- Job: close the battery bay under a toy truck, so that only a tool opens it.
- Datum: the door screw's axis on the chassis' flat underside; distances run forward from it, x to the truck's left.
- Openings to cover: 5.3 to 18 mm forward, x ±17.8; and 18 to 26.5 mm forward, x 9.6 to 17.7.
- A rim 1.4 mm deep surrounds the door, open behind the screw, and leaves it 2 mm of rearward travel.
- Two bridges leave slots 5.4 mm wide and 1.5 mm high under the underside: at x −10 from 19.6 mm forward, at x 14 from 28.1 mm. The floor is open above them.
- Screw: M2, with 4 mm of thread at its tip and a 1.5 mm waist up to a 4 mm head. It must stay with the door.
- The screw's mate in the chassis: an M2 insert, 4 mm long, from 5.2 mm above the underside. Below it a slot, 2.6 mm wide and 4.2 mm high, lets the undone screw slide back with the door.
- Load: an 18 g battery, and prying fingers.
- 100,000 a year.

Everything the door needs fits in one flat plate, 1.4 mm thick, flush with the rim around it. It laps the openings by at least 1.2 mm, except at the inner side of the forward one, where the lap is only 0.2 mm. It is moulded in ABS and lies wholly in one half of the mould, so there are no slides and little to fit.

Two tabs, 5 mm wide and 2.2 mm long, hold the front edge. With the door home they lie 1.8 mm over the bridges; slid back by 2 mm they come free and the door drops out. A single screw at the rear is then enough, because it only has to stop that slide and hold up the tail.

The screw passes through a 13 mm wide tongue. Its hole is 1.7 mm: wider than the screw's waist, but narrower than its thread. The screw cuts its way through once at the factory, and after that it can't fall out. A small lead-in starts it.

CAD program (CadQuery, mm):

```python
"""Battery door, in the truck's coordinates: y runs rearward, the screw's axis is at x = 0, y = 64.5, and the chassis' underside is at z = 10.5, with the door below it."""

import cadquery as cq

TUB_Z = 10.5
BAY_X = 17.8
BAY_Y = (46.5, 59.2)
POCKET_X, POCKET_Y = 9.6, 38
DOOR_T, DOOR_LAP, DOOR_SCREW_Y, TONGUE_W = 1.4, 1.2, 64.5, 13
DOOR_TABS, TAB_W, TAB_L = [(-10, BAY_Y[0] - DOOR_LAP), (14, POCKET_Y - DOOR_LAP)], 5, 2.2
CAPTIVE_HOLE = 1.7


def door_plan():
    x, rear, tongue, end = BAY_X + DOOR_LAP, BAY_Y[1] + DOOR_LAP, TONGUE_W / 2, DOOR_SCREW_Y + 4.5
    return [(-x, BAY_Y[0] - DOOR_LAP), (POCKET_X - DOOR_LAP + 1, BAY_Y[0] - DOOR_LAP), (POCKET_X - DOOR_LAP + 1, POCKET_Y - DOOR_LAP),
            (x, POCKET_Y - DOOR_LAP), (x, rear), (tongue, rear), (tongue, end), (-tongue, end),
            (-tongue, rear), (-x, rear)]


def make_door():
    door = (
        cq.Workplane("XY", origin=(0, 0, TUB_Z - DOOR_T))
        .polyline(door_plan())
        .close()
        .extrude(DOOR_T)
        .edges("|Z and (<X or >X or <Y)")
        .fillet(0.8)
        .edges("|Z and >Y")
        .fillet(1.5)
    )
    tabs = (
        cq.Workplane("XY", origin=(0, 0, TUB_Z - DOOR_T))
        .pushPoints([(x, y + (1 - TAB_L) / 2) for x, y in DOOR_TABS])
        .rect(TAB_W, TAB_L + 1)
        .extrude(DOOR_T)
    )
    # the screw's hole, with a lead-in at its mouth
    return (
        door.union(tabs)
        .faces("<Z")
        .workplane(origin=(0, DOOR_SCREW_Y, TUB_Z - DOOR_T))
        .cskHole(CAPTIVE_HOLE, CAPTIVE_HOLE + 0.5, 90)
    )


result = make_door()
```
